- Shows the circuit data on the inside of a control cabinet's door.
- Carries six lines of up to 38 characters, each 2 mm wide, at 6 mm line pitch.
- Sits on smooth powder-coated steel, centred 205 mm from the door's centre toward the hinges and 239 mm above it.
- Neighbours: a steel angle whose foot ends 251 mm from the centre, and a foam seal whose inner edge is 273 mm above the centre. It must touch neither.
- No load, but it is wiped with damp cloths, and must stay flat and legible for the cabinet's life at 5 to 45 °C.
- One per cabinet, 1,000 a year.

Six lines at 6 mm take 36 mm, and 38 characters take 76 mm. With margins of 4 and 5 mm the label becomes 86 × 44 mm. Centred where the brief puts it, it stays 3 mm clear of the angle's foot and 12 mm below the seal.

The material is PET film, 0.2 mm thick. Unlike paper it doesn't soften when wiped, and it is thin enough to lie flat on the paint. It is die cut and held by adhesive, so the door needs no holes that would have to be sealed. The corners are rounded to 2 mm, because a sharp corner is where a cloth starts to lift a label.

The model, in CadQuery:

```python
"""Label."""

import cadquery as cq

label_size = (86, 44, 0.2)
label_r = 2

result = (
    cq.Workplane("XY")
    .box(*label_size, centered=(True, True, False))
    .edges("|Z")
    .fillet(label_r)
)
```
